This is the port-side propeller of a small electric survey boat that makes 0.9 m/s. It turns at 3,700 rpm, anticlockwise seen from astern when driving ahead, and also runs astern. Motor torque is 0.045 N m, 0.12 at peak.

It works inside a round duct of 65 mm bore. The shaft adapter is 10 mm in diameter and ends in two flats, 7 mm apart and 3 mm long, which drive the propeller. An M4 stud continues 22 mm beyond them for a lock nut 5 mm high. Forward of the flats, a fixed tail cone of 16 mm diameter ends 1 mm away.

Fresh water, with some weed and sand. We need two a year.

At 3,700 rpm a pitch of 28 mm advances 28 x 61.7 = 1.73 m/s, about twice the boat's speed. That leaves slip for thrust from a small, fast propeller.

Three left-handed blades reach 62 mm across, which leaves about 1.5 mm to the duct. Their sections are plain ellipses, the same at both edges, since it also runs astern. They thin from 2.8 mm near the hub to 1.6 at the tip.

The hub is 14 mm across, close to the cone's 16, and 18 mm long. A recess 3 mm deep takes the adapter's flats with 0.2 mm of play a side, so the torque doesn't depend on the nut. The stud then stands 7 mm proud, enough for the 5 mm nut.

Two a year make a mould pointless. It is powder-printed in PA12, lying flat.

The part in CadQuery (millimetres):

```python
"""Left propeller."""

import math
import cadquery as cq

PRINT_PLAY = 0.2  # on each side of what goes into a printed piece
ADAPTER_D = 10
DOG_W = 7
DOG_L = 3
PROP_PITCH, PROP_BLADES, HUB_D, HUB_L = 28, 3, 14, 18
BLADE_ROWS = [(4.5, 10, 3.2), (11, 15, 2.8), (18, 18, 2.3), (25, 16, 1.9), (30.8, 7, 1.6)]  # radius, chord, thickness


def half_section(*corners):
    """What is revolved about Z, from (radius, z) corners."""
    return cq.Workplane("XZ").polyline(corners).close()


def propeller_blade():
    sections = []
    for radius, chord, thickness in BLADE_ROWS:
        angle = math.degrees(math.atan(PROP_PITCH / (2 * math.pi * radius)))
        section = cq.Workplane("YZ", origin=(radius, 0, HUB_L / 2 + 1)).ellipse(
            chord / 2, thickness / 2, rotation_angle=angle
        )
        sections.append(section.val())
    return cq.Workplane(obj=cq.Solid.makeLoft(sections))


def make_right_propeller():
    propeller = half_section(
        (0, 0), (HUB_D / 2, 0), (HUB_D / 2, HUB_L - 3), (HUB_D / 2 - 2, HUB_L), (0, HUB_L)
    ).revolve(360, (0, 0), (0, 1))
    blade = propeller_blade()
    for i in range(PROP_BLADES):
        propeller = propeller.union(blade.rotate((0, 0, 0), (0, 0, 1), i * 360 / PROP_BLADES))
    bore = cq.Workplane("XY").circle(2 + PRINT_PLAY).extrude(HUB_L)
    dog = (  # takes the adapter's flats
        cq.Workplane("XY")
        .circle(ADAPTER_D / 2 + PRINT_PLAY)
        .extrude(DOG_L)
        .intersect(cq.Workplane("XY").rect(HUB_D, DOG_W + 2 * PRINT_PLAY).extrude(DOG_L))
    )
    return propeller.cut(bore).cut(dog)


result = make_right_propeller().mirror("XZ")
```
